A cover is needed over a motor's cooling fan. It guards fingers, lets air in at the end and sends it forward along the motor's fins.

Datum: the motor axis, and the housing's rear face, measuring rearward.
- Fan: 104 mm diameter, at 30 to 51 mm, up to 1,800 rpm.
- Fixing points: four M4 threads on the 45° diagonals, 9 mm behind the face, on seats 61.2 mm from the axis.
- The bottom lug of the motor's end shield lies 60 mm below the axis.
- Ribs and lugs on the end shield, beside the screw seats, keep fingers out of the cover's corners from the front.
- The fins end 2 mm ahead of the face and stand 58.5 mm from the axis above and below, 59.5 mm at the sides.
- The customer's base is 62.8 mm below the axis. The cover may not touch it.
- Openings to ISO 13857: up to 6 mm square if the fan is 5 mm or more away.

Knocks, hosing, outdoor air. Quantity: 30,000 a year.

The tight place is underneath: 60 mm to the lug and 62.8 mm to the base. Only a thin wall fits there. I draw the cowl from 0.8 mm DC01 steel, with its outside 61.2 mm from the axis. That leaves 0.4 mm to the middle of the lug, 0.3 mm near the edges of its 12 mm width, where the crown comes closer, and 1.6 mm to the base, and steel takes knocks at this thickness. Bare DC01 would rust outdoors, so the cowl is painted inside and out after piercing. With 0.06 mm of paint on both cowl and lug, 0.2 mm stays free between them.

The four sides are slightly crowned, following the fin tips, which stiffens them. Each corner is dented to a flat about 10 mm wide that lies on the screw seat, so the screw clamps the steel against solid metal, with only the two coats of paint between.

It is 58 mm deep and overlaps the housing by 1 mm. The end's inner face is then 5.2 mm from the fan, which permits 6 mm square holes. There are 69 at 9.5 mm pitch, about 2,400 mm² of inlet, with 3.5 mm webs. Holes are pierced after drawing so that they keep their shape. A 9 mm radius round the end eases the draw and helps turn the air.

CAD program (CadQuery, mm):

```python
"""Cowl. z = 0 is its open edge, 1 mm ahead of the housing's rear face; z runs rearward and y up.

COWL_Y and COWL_SCREW_Y are counted from the shaft's shoulder, 132 mm ahead of that face."""

from math import cos, hypot, radians, sin, sqrt
import cadquery as cq

CROWN_R = 135
COWL_Y, COWL_L, COWL_T, COWL_SIDE, COWL_TOP, COWL_END_R = 131, 58, 0.8, 62.3, 61.2, 9
DENT_AT, DENT_W, DENT_R, SIDE_LOBE, TOP_LOBE, LOBE_R, COWL_SCREW_Y = 62, 13, 5, 38, 37, 10, 141
GRILLE_R, GRILLE_HOLE, GRILLE_PITCH = 44, 6, 9.5  # ISO 13857: squares of 6, over 5 from the blades
COWL_HOLE = 5


def polar(r, degrees):
    return r * cos(radians(degrees)), r * sin(radians(degrees))


def crowned(reach, place):
    """How far the arc over the fin tips stands out, at a place beside its middle."""
    return reach - CROWN_R + sqrt(CROWN_R**2 - place**2)


def cowl_screw_planes(reach, z):
    return [cq.Plane((*polar(reach, a), z), (0, 0, 1), (*polar(1, a), 0)) for a in range(45, 360, 90)]


def cowl_body():
    """Four crowned sides, with a dent for a screw in each corner."""
    side, top = (crowned(COWL_SIDE, SIDE_LOBE), SIDE_LOBE), (TOP_LOBE, crowned(COWL_TOP, TOP_LOBE))
    near, far = (DENT_AT - DENT_W / 2) / sqrt(2), (DENT_AT + DENT_W / 2) / sqrt(2)
    dent = [(far, near), (near, far)]
    wire = (
        cq.Workplane("XY")
        .moveTo(side[0], -side[1])
        .threePointArc((COWL_SIDE, 0), side)
        .lineTo(far, near)
        .lineTo(near, far)
        .lineTo(*top)
        .threePointArc((0, COWL_TOP), (-top[0], top[1]))
        .lineTo(-near, far)
        .lineTo(-far, near)
        .lineTo(-side[0], side[1])
        .threePointArc((-COWL_SIDE, 0), (-side[0], -side[1]))
        .lineTo(-far, -near)
        .lineTo(-near, -far)
        .lineTo(-top[0], -top[1])
        .threePointArc((0, -COWL_TOP), (top[0], -top[1]))
        .lineTo(near, -far)
        .lineTo(far, -near)
        .close()
        .val()
    )
    outline = cq.Face.makeFromWires(wire)
    for corner, radius in ((dent[0], DENT_R), (side, LOBE_R), (top, LOBE_R)):
        corners = [v for v in outline.Vertices() if abs(hypot(v.X, v.Y) - hypot(*corner)) < 0.01]
        outline = outline.fillet2D(radius, corners)
    return cq.Workplane(obj=outline).extrude(COWL_L).faces(">Z").edges().fillet(COWL_END_R)


GRILLE = [(i * GRILLE_PITCH, j * GRILLE_PITCH) for i in range(-5, 6) for j in range(-5, 6) if hypot(i, j) * GRILLE_PITCH < GRILLE_R]


def cowl_shell():
    return cowl_body().faces("<Z").shell(-COWL_T)


square = cq.Sketch().rect(GRILLE_HOLE, GRILLE_HOLE).vertices().fillet(1)
grille = cq.Workplane("XY", origin=(0, 0, COWL_L)).pushPoints(GRILLE).placeSketch(square).extrude(-COWL_T)

cowl = cowl_shell().cut(grille)
for plane in cowl_screw_planes(DENT_AT, COWL_SCREW_Y - COWL_Y):
    cowl = cowl.cut(cq.Workplane(plane).circle(COWL_HOLE / 2).extrude(-2))

result = cowl
```
